Design the front half of a prosthetic forearm's shell; 12 a year, used indoors. Datum is the elbow axis: z up the forearm, x backward, y sideways.

It fixes to frame pads at y = ±27, with M3 threads behind them at (x 12.7, z 19.9) and (32.3, 34.1), round 18 mm caps centred on (22.5, 27). The rear shell meets it at x = 36 and offers screw lugs at x 28.5, z 104, with faces at y −28.8 and 27.5.

It carries two 30 × 11 × 58 mm battery packs, centred at (9, −21, 71.5), turned −21° about z, and at (7, 23.8, 71.5); their tops lean inward 5.5° and 4.3°. A push switch with an 18.8 × 13.8 mm body sits at y 1.5, z 57. A controller's plugs near z 83 need room to x = −12.5. A 44 mm round wrist housing stands at x = 12 above z = 110. Below z = 39 the bent upper arm needs everything ahead of x = −6.5 free where y < 17. A 1.6 mm cable climbs inside the shell at y 24.5, and reaches forward to x = −7 near z 21.

Twelve shells a year don't pay for a mould, so I print this one in PA12 with 1.5 mm walls. Printing also lets the sides follow the two leaning packs. Each pack gets a flat bed inside the slanted wall, so that it can be stuck down over most of its face.

The front wall lies at x = −12. Over the controller I raise a pad to −14.5, which leaves −13 inside for the plugs; raising the whole front would thicken the arm for nothing. Below z = 39 the wall steps back to −5.5 for the upper arm, save for a ridge beyond y = 21, which stays at −12 and leaves the cable room to −10.5.

Holes of 19 mm lie over the frame's caps, and 3.4 mm holes beside them take the M3 screws. Near the top, thickened pads seat the screws into the rear shell's lugs. The top edge is cut to a 22.3 mm radius, 0.3 mm clear of the wrist housing. The switch snaps into a 19 × 14 mm opening.

The part in build123d (millimetres):

```python
"""Front cover."""

from math import acos, atan2, cos, hypot, pi, radians, sin, tan
from build123d import *

FOREARM_OFFSET = 12  # the forearm's centre line lies behind the elbow axis
CLEAR = {1.6: 1.8, 2: 2.2, 2.5: 2.7, 3: 3.2}
TRUNNION = (22.5, 27)
RETAINER_R = 12.1
RETAINER_ANGLE = 36
COVER_WALL = 1.5
COVER_FOOT = 9.5
BAY_Z = 39
COVER_TOP = 112
COVER_SPLIT = 36
COVER_FRONT = -12
RECESS_X = -5.5
COVER_Y = 28.5
BAY_FOOT = [(COVER_SPLIT, -38.3), (21, -37), (-9.5, -30.8), (COVER_FRONT, -28.5), (COVER_FRONT, 32.5), (-10, 34.5), (COVER_SPLIT, 35)]
BAY_TOP = [(COVER_SPLIT, -31.5), (6, -28), (-9.5, -19), (COVER_FRONT, -16.5), (COVER_FRONT, 27), (-10, 29), (COVER_SPLIT, 29.5)]
TOP_SCREW = (28.5, 104)
TOP_LUG_Y = (-28.8, 27.5)
TOP_PAD_Y = (-33, 32)
TRAINING_SWITCH_Z = 57
PAD_Z = 67  # where the raised pad over the arm controller begins
BATTERY = (30, 11, 58)
ROTATOR_STEPS = [(44, 120), (39.5, 144.5), (37.5, 163)]


def polar(r, angle):
    return r * cos(radians(angle)), r * sin(radians(angle))


RETAINER_EARS = [polar(RETAINER_R, RETAINER_ANGLE + 90 * k) for k in range(4)]
BATTERIES = [Pos(9, -21, 71.5) * Rot(-5.5, 0, 0) * Rot(0, 0, -21), Pos(7, 23.8, 71.5) * Rot(4.3, 0, 0) * Rot(0, 0, 180)]
Y = Vector(0, 1, 0)
CUT, KEEP = Mode.SUBTRACT, Mode.INTERSECT


def outline(points):
    """A polygon; a third number rounds that corner."""
    corners = []
    for k, (x, y, *r) in enumerate(points):
        here = Vector(x, y)
        back, on = ((Vector(*points[i % len(points)][:2]) - here).normalized() for i in (k - 1, k + 1))
        half = acos(max(-1, back.dot(on))) / 2
        corners.append([here + back * (r[0] / tan(half)), here + (back + on).normalized() * (r[0] / sin(half) - r[0]), here + on * (r[0] / tan(half))] if r and r[0] else [here])
    return closed(corners)


def belt(circles):
    """The outline of a belt laid anticlockwise round circles (x, y, r); a negative radius presses it in from outside."""
    ways = [atan2(b[1] - a[1], b[0] - a[0]) - acos((a[2] - b[2]) / hypot(b[0] - a[0], b[1] - a[1])) for a, b in zip(circles, circles[1:] + circles[:1])]
    corners = []
    for k, (x, y, r) in enumerate(circles):
        sweep = (ways[k] - ways[k - 1]) % (2 * pi) - (2 * pi if r < 0 else 0)
        corners.append([Vector(x + r * cos(ways[k - 1] + sweep * f), y + r * sin(ways[k - 1] + sweep * f)) for f in ((0, 0.5, 1) if r else (0,))])
    return closed(corners)


def closed(corners):
    edges = []
    for corner, following in zip(corners, corners[1:] + corners[:1]):
        if len(corner) == 3:
            edges.append(Edge.make_three_point_arc(*corner))
        if (corner[-1] - following[0]).length > 1e-6:
            edges.append(Edge.make_line(corner[-1], following[0]))
    return Face(Wire(edges))


def square(x0, x1, y0, y1, r=0):
    return outline([(x0, y0, r), (x1, y0, r), (x1, y1, r), (x0, y1, r)])


def sheet_plane(axis, lo, hi):
    """Sketches are drawn in (y, z) across x, in (x, z) across y and in (x, y) across z."""
    return {"x": Plane.YZ.offset(lo), "y": Plane.XZ.offset(-hi), "z": Plane.XY.offset(lo)}[axis]


def slab(sketches, axis, lo, hi, mode=Mode.ADD, at=Location()):
    """Extrudes sketches between two stations on an axis."""
    plane = at * sheet_plane(axis, *sorted((lo, hi))).location
    extrude([plane * face for face in (sketches if isinstance(sketches, list) else [sketches])], abs(hi - lo), dir=Plane(plane).z_dir, mode=mode)


def block(x0, x1, y0, y1, z0, z1, mode=Mode.ADD, at=Location()):
    slab(square(x0, x1, y0, y1), "z", z0, z1, mode, at)


def turn(profile, mode=Mode.ADD, at=(Location(),)):
    """Revolves a profile of (diameter, z) about z; a third number chamfers that corner."""
    points = []
    for k, (d, z, *c) in enumerate(profile):
        here = Vector(d / 2, z)
        neighbours = [Vector(profile[i % len(profile)][0] / 2, profile[i % len(profile)][1]) for i in (k - 1, k + 1)]
        points += [here + (other - here).normalized() * c[0] for other in neighbours] if c and c[0] else [here]
    solid = Solid.revolve(Plane.XZ * outline([(p.X, p.Y) for p in points]), 360, Axis.Z)
    add([place * solid for place in at], mode=mode)


def facing(point, way):
    return Plane(Vector(*point), z_dir=way).location


def holes(d, mouths, way, depth, blind=False, lead=0, at=Location()):
    """Drills from each mouth; a blind hole ends in the drill's point, and lead is the chamfer at the mouth."""
    mouth = [(d + 2 * lead, 0), (d, lead)] if lead else [(d, 0)]
    turn([(0, 0), *mouth, (d, depth), (0, depth + blind * d / 2 * tan(radians(20)))], CUT, [at * facing(p, way) for p in mouths])


def bay(inset, back):
    """The battery bays between their foot and their top; outside, both rims are bevelled."""
    sections, bevel = [], 0 if inset else 1.2
    for z, more in [(BAY_Z, bevel)] * (not inset) + [(BAY_Z + inset + bevel, inset), (COVER_TOP - inset - bevel, inset)] + [(COVER_TOP, bevel)] * (not inset):
        points = BAY_FOOT if z < (BAY_Z + COVER_TOP) / 2 else BAY_TOP
        moved = [(back if x == COVER_SPLIT else x + inset * (1 if x == COVER_FRONT else 0.45 * (x < 0)), y - more * (0.45 if x == COVER_FRONT and inset else 1.05) * (1 if y > 0 else -1)) for x, y in points]
        sections.append(Wire.make_polygon([(x, y, z) for x, y in moved]))
    return Solid.make_loft(sections, ruled=True)


def cuff(inset, back):
    """The cover's foot: set back for the bent upper arm, with a ridge on the +y side for the cable."""
    y, front, recess = COVER_Y - inset, COVER_FRONT + inset, RECESS_X + inset
    return outline([(back, -y), (recess + 1.5, -y), (recess, 1.5 - y), (recess, 17 + inset), (front, 21 + inset), (front, y), (back, y)])


def pad_outline(inset):
    return outline([(COVER_FRONT + 0.5 + inset, -11 + inset), (COVER_FRONT + 0.5 + inset, 15.5 - inset), (COVER_FRONT - 2.5 + inset, 12.5 - inset / 2), (COVER_FRONT - 2.5 + inset, -8.5 + inset / 2)])


w, (tx, tz), (sx, sz) = COVER_WALL, TRUNNION, TOP_SCREW
with BuildPart() as cover:
    add(bay(0, COVER_SPLIT))
    slab(cuff(0, COVER_SPLIT), "z", COVER_FOOT, BAY_Z + 0.5)
    slab(pad_outline(0), "z", PAD_Z, COVER_TOP)
    slab(outline([(COVER_FRONT, PAD_Z), (COVER_FRONT - 3, PAD_Z + 3), (COVER_FRONT - 3, PAD_Z)]), "y", -12, 16, CUT)  # the pad's end is bevelled like its sides
    slab(outline([(COVER_FRONT, BAY_Z), (COVER_FRONT + 1.4, BAY_Z), (COVER_FRONT, BAY_Z + 1.4)]), "y", -31, 21, CUT)  # and so is the rim of the recess
    slab(square(13, COVER_SPLIT, 97.5, COVER_TOP), "y", *TOP_PAD_Y)  # pads for the top screws
    add(bay(w, COVER_SPLIT + 1), mode=CUT)
    slab(cuff(w, COVER_SPLIT + 1), "z", COVER_FOOT - 1, BAY_Z + 2, CUT)
    slab(pad_outline(w), "z", PAD_Z + 2 * w, COVER_TOP - w, CUT)
    with BuildPart():  # a flat bed for each battery
        for place in BATTERIES:
            block(-BATTERY[0] / 2 + 2, BATTERY[0] / 2 - 4, -BATTERY[1] / 2 - 6, -BATTERY[1] / 2, -26, 26, at=place)
        add(bay(w / 2, COVER_SPLIT), mode=KEEP)
    for place in BATTERIES:
        block(-BATTERY[0] / 2 - 0.3, BATTERY[0] / 2 + 0.3, -BATTERY[1] / 2, BATTERY[1] / 2, -BATTERY[2] / 2 - 0.3, BATTERY[2] / 2 + 0.3, CUT, place)
    for y, out in zip(TOP_LUG_Y, TOP_PAD_Y):
        slab(square(sx - 4, COVER_SPLIT, sz - 3, COVER_TOP), "y", y, out)
    half = ROTATOR_STEPS[0][0] / 2 + 0.3
    slab(belt([(FOREARM_OFFSET, 0, half), (50, 0, half)]), "z", COVER_TOP - 2, COVER_TOP + 1, CUT)
    holes(19, [(tx, -30, tz)], Y, 60)
    holes(CLEAR[3] + 0.2, [(tx + x, -35, tz + z) for x, z in RETAINER_EARS[::2]] + [(sx, -35, sz)], Y, 70)
    slab(belt([(23, 70, 1.5), (23, 84, 1.5)]), "y", -40, -29, CUT)  # slots for battery straps
    slab(belt([(23, 70, 1.5), (23, 84, 1.5)]), "y", 29, 40, CUT)
    slab([belt([(-19, 66, 1.2), (-17, 81, 1.2)]), belt([(26, 67, 1.2), (25, 82, 1.2)])], "x", -15, -9.5, CUT)
    slab(square(-8, 11, TRAINING_SWITCH_Z - 7, TRAINING_SWITCH_Z + 7, 6), "x", -15, -9, CUT)

result = cover.part
```
